This grille guards the pump outlet on top of a pool robot. A 12 mm test finger must not get through, and the owner must be able to take the grille off without tools to clear the impeller.

Datum: the pump's axis, z up from the ground line. The duct below ends at z 194, bore 60 mm, wall 2.2 mm. It has four lugs at 45°, 135°, 225° and 315°, each 14° wide, radius 31 to 36 mm, from z 191.5 to 194. The impeller's top is at z 189. A deck surrounds the grille at 33.2 mm radius, open to the rear once the baskets are out, and the lid's collar begins at z 214.8.

15 m³/h leave upward, swirling anticlockwise as seen from above. Sun, pool water; 20,000 a year.

The gaps come first. A hub, a ring of 18 to 19.6 mm radius and ten spokes leave nothing wider than 10.5 mm radially, so the 12 mm finger stops. The spokes are 1.6 mm thick but 9 mm deep: stiff against a hand, thin to the flow. About 2,060 mm² stays open, less than the bore, so the water leaves at some 2 m/s.

The outer wall continues the duct's bore up to z 214, just under the lid's collar, and at 32 mm radius clears the deck. The hooks don't: it slides out rearward.

Four hooks pass between the duct's lugs and turn under them with 0.1 mm to spare. A round ridge on each clicks past its lug. The hooks' stems stop against the lugs in the anticlockwise direction, so the swirl drives the grille home.

It is moulded in ASA: the sun makes ABS brittle, while the hooks must flex at each removal and still hold the guard. ASA stays tough in the sun for far longer, shrinks alike and suits the same mould. One mould half reaches past the ring and forms the hooks, so there are no slides.

The model, in build123d:

```python
"""Impeller cover, moulded in ASA."""

from functools import cache
from math import atan2, cos, radians, sin, tan
from build123d import *

DRAFT = 1
DUCT_BORE = 60
DUCT_WALL = 2.2
DUCT_Z = (175, 194)
GRILLE_TOP = 214


def lean(height, angle=DRAFT):
    return abs(height) * tan(radians(angle))


def post(at, d, z0, z1, angle=DRAFT):
    """A round post at (x, y), d across at z0, that tapers toward z1; a negative angle widens it."""
    plane = Plane((*at, z0), z_dir=(0, 0, z1 - z0))
    if not angle:
        return Solid.make_cylinder(d / 2, abs(z1 - z0), plane)
    return Solid.make_cone(d / 2, d / 2 - lean(z1 - z0, angle), abs(z1 - z0), plane)


def rod(start, way, d, length, angle=0):
    return Plane(start, z_dir=way) * post((0, 0), d, 0, length, angle)


def frame(x, y, z, r=0, grow=0):
    """A level rectangle between limits, with corners of radius r, grown all round."""
    x, y = (sorted(v) if isinstance(v, (tuple, list)) else (-v, v) for v in (x, y))
    return cornered([(x[0], y[0]), (x[1], y[0]), (x[1], y[1]), (x[0], y[1])], z, r, grow)


def cornered(points, z, radii=0, grow=0):
    """A level polygon, given anticlockwise, with rounded corners, grown all round."""
    points = [Vector(*p, z) for p in points]
    radii = radii if isinstance(radii, (tuple, list)) else [radii] * len(points)
    edges, ends = [], []
    for before, p, after, r in zip(points[-1:] + points, points, points[1:] + points[:1], radii):
        u, v = (p - before).normalized(), (after - p).normalized()
        turn = atan2(u.cross(v).Z, u.dot(v))
        out = (u + v).cross(Vector(0, 0, 1)).normalized()
        p, side = p + out * (grow / cos(turn / 2)), 1 if turn > 0 else -1
        r = max(r + side * grow, 0.4) if r else 0
        reach = r * tan(abs(turn) / 2)
        ends.append((p - u * reach, p + v * reach))
        edges.append([Edge.make_three_point_arc(p - u * reach, p - out * (side * r * (1 / cos(turn / 2) - 1)), p + v * reach)] if r else [])
    return Wire([e for arc, (_, a), (b, _) in zip(edges, ends, ends[1:] + ends[:1]) for e in (*arc, Edge.make_line(a, b))])


def skinned(*wires):
    return Solid.make_loft(wires, ruled=True)


def pad(x, y, z0, z1, r=0, angle=DRAFT, grow=0):
    """A rib or block between limits at z0 that tapers toward z1; a negative angle widens it."""
    return skinned(frame(x, y, z0, r, grow), frame(x, y, z1, r, grow - lean(z1 - z0, angle)))


def polar(r, angle):
    return r * cos(radians(angle)), r * sin(radians(angle))


def on_axis(profile, angle=360):
    """A solid of revolution about z from a closed row of (radius, height); a third number rounds that corner."""
    section = Face(Wire.make_polygon([(r, 0, z) for r, z, *_ in profile]))
    for r, z, size in (p for p in profile if len(p) > 2 and p[2]):
        section = section.fillet_2d(size, [section.vertices().sort_by_distance((r, 0, z))[0]])
    return Solid.revolve(section, angle, Axis.Z)


def sector(r0, r1, a0, a1, z0, z1):
    return Rot(Z=a0) * on_axis([(r0, z0), (r1, z0), (r1, z1), (r0, z1)], a1 - a0)


def around(shape, count, start=0.0):
    return [Rot(Z=start + 360 * k / count) * shape for k in range(count)]


LUG_Z, LUG_ANGLES = DUCT_Z[1] - 2.5, (45, 135, 225, 315)


@cache
def make_impeller_cover():
    """Hub, middle ring and ten spokes. Its four hooks twist under the duct's lugs, past a round ridge; the swirl drives them home."""
    z0, r = DUCT_Z[1], DUCT_BORE / 2
    low = GRILLE_TOP - 9
    with BuildPart() as cover:
        add(on_axis([(r + 0.1, z0), (r + DUCT_WALL + 0.1, z0), (r + DUCT_WALL - 0.15, GRILLE_TOP), (r - 0.15, GRILLE_TOP)]))
        add(on_axis([(18, GRILLE_TOP), (19.6, GRILLE_TOP), (19.45, low), (18.15, low)]))
        add(on_axis([(0, low), (8.45, low), (8.6, GRILLE_TOP), (7, GRILLE_TOP), (6.85, low + 1.6), (0, low + 1.6)]))
        add(around(pad((7.6, r + 1), 0.8, GRILLE_TOP, low), 10, 90))
        for a in LUG_ANGLES:
            stem = [polar(r + 2.9, a - 11.5), polar(r + 6, a - 11.5), polar(r + 6, a - 7.3), polar(r + 2.9, a - 7.3)]
            add([sector(r + 1, r + 4, a - 11.2, a - 7.6, z0, z0 + 2.8), skinned(cornered(stem, LUG_Z - 0.1), cornered(stem, z0 + 2.8, 0, -0.08))])
            add([sector(r + 2.9, r + 6, a - 11.5, a + 11, LUG_Z - 2.3, LUG_Z - 0.1), Rot(Z=a + 8.5) * rod((r + 3.1, 0, LUG_Z - 0.6), (1, 0, 0), 2, 2.7)])
    return cover.part


result = make_impeller_cover()
```
